A robot's vacuum tool finds blanks with a small camera that looks straight down. The bracket hangs the camera from the tool's top plate, outside the vacuum generator.

Heights are from the plate's underside; sideways positions from the tool's middle plane:
- The plate is 72 mm wide and has two holes for M4 screws from above, at ±20 mm. They lie 66.5 mm out from the tool's axis; the plate ends at 72 mm.
- The generator's body reaches 41 mm from the axis.
- Camera: a 29 mm cube on the bracket's outer side, with two M3 threads in its back at ±10 mm, 71.5 mm down.
- The camera's 3 mm lead leaves the generator on the middle plane, 33 mm down, and must reach the camera's top without going round the bracket.
- Camera and lens weigh 0.16 kg; allow for a 50 N knock at the camera.

One per robot, 120 a year, in coolant mist.

A flat upright plate joins two horizontal screws' worth of camera to two vertical screws in the tool, with no bend to hold square. I mill it from 6061-T6 flat bar, 56 mm wide, 86 mm high and 8 mm thick, and paint it black.

The thickness comes from the top edge, which takes the M4 threads: 8 mm leaves 2 mm of metal on each side. They are 9.5 mm deep. Centred on the screws, the plate also ends 1.5 mm inside the tool plate.

A window of 40 × 38 mm starts 14 mm down, just below the drilled holes, and lets the lead straight through. The 8 mm legs beside it are the weakest section. A 50 N knock bends them by 50 × 57.5 / 171 mm³ = 17 MPa.

The camera's 3.4 mm holes lie 14.5 mm above the lower edge, so bracket and camera end level. Outline and window are chamfered 0.5 mm, which also spares the lead.

The model, in OpenSCAD:

```openscad
/* Camera bracket. Its top is z = 0. */

$fn = 96;

PITCH = 0.7;      // M4
TAP_DRILL = 3.3;  // M4
CLEAR = 3.4;      // M3
PLATE_EDGE = 0.5;
BRACKET = [56, 8, 86];
BRACKET_WINDOW = [40, 38];
WINDOW_RADIUS = 4;
BRACKET_SCREWS = 40;
CAMERA = 29;
CAMERA_SCREWS = 20;
CAMERA_Z = -BRACKET[2] + CAMERA / 2;
eps = 0.01;

width = BRACKET[0];
thick = BRACKET[1];
height = BRACKET[2];
edge = PLATE_EDGE;

module hole(diameter, depth) {
    translate([0, 0, -depth])
        cylinder(d = diameter, h = depth + eps);
}

// A blind thread, drilled three pitches deeper.
module tapped(size, depth) {
    hole(size, depth);
    hole(TAP_DRILL, depth + 3 * PITCH);
}

// A plate with its outline chamfered on both faces.
module plate() {
    hull() {
        cube([width, height, thick - 2 * edge], center = true);
        cube([width - 2 * edge, height - 2 * edge, thick], center = true);
    }
}

// A rounded window whose corners widen from r1 to r2.
module rounded(r1, r2, h) {
    hull()
        for (x = [-1, 1], y = [-1, 1])
            translate([x * (BRACKET_WINDOW[0] / 2 - WINDOW_RADIUS),
                       y * (BRACKET_WINDOW[1] / 2 - WINDOW_RADIUS), 0])
                cylinder(r1 = r1, r2 = r2, h = h);
}

// The window, chamfered on both faces.
module window() {
    translate([0, 0, -thick / 2])
        rounded(WINDOW_RADIUS, WINDOW_RADIUS, thick);
    for (side = [0, 1])
        mirror([0, 0, side])
            translate([0, 0, thick / 2 - edge])
                rounded(WINDOW_RADIUS, WINDOW_RADIUS + edge + eps, edge + eps);
}

difference() {
    rotate([90, 0, 0])
        difference() {
            translate([0, -height / 2, 0])
                plate();
            translate([0, -14 - BRACKET_WINDOW[1] / 2, 0])
                window();
            for (way = [1, -1])
                translate([way * CAMERA_SCREWS / 2, CAMERA_Z, 0])
                    cylinder(d = CLEAR, h = thick + 2 * eps, center = true);
        }
    for (way = [1, -1])
        translate([way * BRACKET_SCREWS / 2, 0, 0])
            tapped(4, 9.5);
}
```
